This hub carries a soft tyre and drives a 450 g toy, with up to 35 mN·m at the axle, 2.2 N of weight and the occasional fall from a table. Along the axle from the toy's middle plane, its seat runs from 17.2 to 23.2 mm, 2.6 mm in diameter with a knurl of 2.8 mm, and a 5.4 mm bearing boss ends at 17.0 mm. The tyre is 30 mm outside and 6 mm wide, with a 24.2 mm bore that has a groove 1.4 mm wide and 0.6 mm deep round its middle and six round grooves of 1.8 mm across it; 100,000 wheels are needed a year, two for each toy.

A soft tyre can creep round or walk off sideways, and the rim has to stop both. At 25 mm it stretches the tyre by 0.4 mm a side. A ridge 1.2 mm wide and 0.6 mm high holds it sideways, and six half-round keys across the rim carry the torque: 35 mN·m / 12.5 mm is 2.8 N shared among them.

ABS is stiff enough for the rim and grips the knurl. The 2.575 mm bore is pressed on over the whole 6 mm of the seat, in a hub 5.6 mm across.

The wheel is a dish, with a 1.5 mm web on the inner side and a rim about 1.2 mm thick, so no part is heavy enough to sink. The parting runs round the ridge, and the rim tapers from there by 1° both ways. The web's back is flat and stays 0.2 mm clear of the bearing boss.

CAD program (CadQuery, mm):

```python
"""Wheel."""

import math
import cadquery as cq

WALL = 1.5
DRAFT = 0.7
HARD_GRIP, KNURL = 0.025, 0.2  # on steel shafts and pins; each shaft has a knurl that much larger under its hub, which is drawn plain
AXLE_D = 3
AXLE_HUB_D = 5.6
WHEEL_SEAT_D = AXLE_D - 2 * KNURL  # the wheel's knurl passes through the bush without touching it
RIM_D = 25
WHEEL_X = (17.2, 23.2)
RIDGE_W, RIDGE_H, RIM_WALL, KEY_D, KEYS = 1.2, 0.6, 1.2, 1.6, 6


def slope(angle):
    return math.tan(math.radians(angle))


TREAD = sum(WHEEL_X) / 2

inner, outer = WHEEL_X
half = outer - TREAD
floor = inner + WALL
depth = outer - floor

bore_r = (WHEEL_SEAT_D - HARD_GRIP) / 2
bore_chamfer = 0.25
hub_r = AXLE_HUB_D / 2
rim_r = RIM_D / 2
ridge_foot_r = rim_r + (half - RIDGE_W / 2) * slope(1)
ridge_r = rim_r + RIDGE_H
cavity_r = rim_r - RIM_WALL

wheel = (
    cq.Workplane("XZ")
    .polyline(
        [
            (bore_r + bore_chamfer, inner),
            (rim_r, inner),
            (ridge_foot_r, TREAD - RIDGE_W / 2),
            (ridge_r, TREAD - RIDGE_W / 2),
            (ridge_r + RIDGE_W / 2 * slope(5), TREAD),
            (ridge_r, TREAD + RIDGE_W / 2),
            (ridge_foot_r, TREAD + RIDGE_W / 2),
            (rim_r, outer),
            (cavity_r + depth * slope(1), outer),
            (cavity_r, floor),
            (hub_r + depth * slope(DRAFT), floor),
            (hub_r, outer),
            (bore_r, outer),
            (bore_r, inner + bore_chamfer),
        ]
    )
    .close()
    .revolve(360, (0, 0), (0, 1))
)

# keys across the tread, widest in the middle
key = cq.Solid.makeCone(
    KEY_D / 2 + half * slope(1), KEY_D / 2, half, cq.Vector(0, 0, TREAD)
)
keys = (
    cq.Workplane("XY")
    .polarArray(rim_r, 180 / KEYS, 360, KEYS, rotate=False)
    .eachpoint(lambda loc: key.moved(loc))
)
wheel = wheel.union(keys).union(keys.mirror("XY", (0, 0, TREAD)))

result = wheel
```
